A picking robot drops tomato bunches into a bin at its rear. We need the sides and back of the tray in which the bin stands; floor and front wall are another welded sheet.

Origin: the robot's centre line at the body's lower edge; x forward, z up. The floor sheet's underside is at z = 250 and its edges are at y = ±267. It runs from the front wall at x = -258 back to x = -520, then slopes up to x = -568.5, z = 301. The slope's corners are cut off, so that it narrows to y = ±230 at its top. The front wall rises to z = 402. This part is welded along these edges. The floor lies on the body, whose rear wall is at x = -475. The body's sides rise to z = 295 beside this part, with inner faces at y = ±271.5 and a screw's tip at y = ±269 on each side.

The bin's rim measures 284 mm along x and 460 along y, centred at x = -407, with its top at z = 351.5. It is lifted out by hand and filled with up to 80 N of bunches. Fifty a year, in humid air; people brush past the corners.

The wall guides the bin and keeps bunches from rolling off, and carries little. So 1.5 mm DC01 is enough. It is laser-cut, folded and painted after welding, and needs no tools of its own.

One strip makes both sides and the back. Four folds cut off the rear corners by 48 x 36 mm, so people brush past a blunt edge, and no seam lies there.

The outside is 537 mm wide, which clears the body's screws by 0.5 mm a side, and its inner faces meet the floor's edges at y = ±267. That leaves 37 mm at each end of the bin for fingers. The back is at x = -570, with about 19 mm to the bin's rim.

The top edge is at z = 402, level with the front wall and 50 mm above the bin, to hold a heaped load. The back ends at z = 300, where the sloping floor meets it. Only the sides reach down to the floor at z = 250. Behind the body's rear wall they hang lower, to z = 225, and clear it by 2 mm.

The corner faces and the rear ends of the sides run down to the slope, with a lower edge that falls from z = 300 at the back's folds to about z = 254 at the sides' folds. Corner faces that end at z = 300, like the back, would leave a triangle about 60 mm long and nearly 50 mm high open at each rear corner. Small fruit could fall out there, and the slope's side edges would have nothing to be welded to. Toward its top the slope draws away from the corner faces, but by less than 2 mm, which stitches of weld bridge. It stays one strip.

The part in CadQuery (millimetres):

```python
"""Holder wall. Sides and back of the bin holder."""

import math
import cadquery as cq

SKIN = 1.5
SHELF, RISER_X = 250, -258
HOLDER_Y, HOLDER_BACK, HOLDER_CORNER, HOLDER_RIM, HOLDER_WAIST = 268.5, -570, (48, 36), 402, 300
HOLDER_CHEEK = [(-508, 243), (-477, 225)]

HOLDER_FRONT = RISER_X

x, y = HOLDER_BACK + HOLDER_CORNER[0], HOLDER_Y - HOLDER_CORNER[1]
line = [(HOLDER_FRONT, HOLDER_Y), (x, HOLDER_Y), (HOLDER_BACK, y), (HOLDER_BACK, -y), (x, -HOLDER_Y), (HOLDER_FRONT, -HOLDER_Y)]
run = math.hypot(*HOLDER_CORNER)
# What lies below a corner face's lower edge, which follows the sloping floor; measured along the face from the side's fold, and up
below = [(-4, SHELF - 1), (-4, SHELF + 1), (run - 1, HOLDER_WAIST), (run + 4, HOLDER_WAIST), (run + 4, SHELF - 1)]
cheek = [(x + 2, HOLDER_WAIST), (x + 2, SHELF), *HOLDER_CHEEK, (HOLDER_CHEEK[-1][0], SHELF), (HOLDER_FRONT - 3, SHELF), (HOLDER_FRONT, SHELF + 3), (HOLDER_FRONT, HOLDER_WAIST)]

# The bent sheet, open at the front, top and bottom
wall = (
    cq.Workplane("XY", origin=(0, 0, SHELF))
    .polyline(line)
    .close()
    .extrude(HOLDER_RIM - SHELF)
    .edges("|Z and (not >X)")
    .fillet(2 * SKIN)
    .faces(">X or |Z")
    .shell(-SKIN)
)

# Below the waist only the corners stay
sides = cq.Workplane("XY", origin=(x + 3, 0, SHELF)).box(
    HOLDER_FRONT - x, 2 * HOLDER_Y + 2, HOLDER_WAIST - SHELF, centered=(False, True, False)
)
back = cq.Workplane("XY", origin=(HOLDER_BACK - 1, 0, SHELF)).box(
    HOLDER_CORNER[0], 2 * (y - 3), HOLDER_WAIST - SHELF, centered=(False, True, False)
)
wall = wall.cut(sides).cut(back)

for s in (-1, 1):
    along = cq.Vector(-HOLDER_CORNER[0], -s * HOLDER_CORNER[1], 0)
    face = cq.Plane(origin=(x, s * HOLDER_Y, 0), xDir=along, normal=along.cross(cq.Vector(0, 0, 1)))
    wall = wall.cut(cq.Workplane(face).polyline(below).close().extrude(4 * SKIN, both=True))
    wall = wall.union(
        cq.Workplane("XZ", origin=(0, s * HOLDER_Y, 0)).polyline(cheek).close().extrude(s * SKIN)
    )

result = wall
```
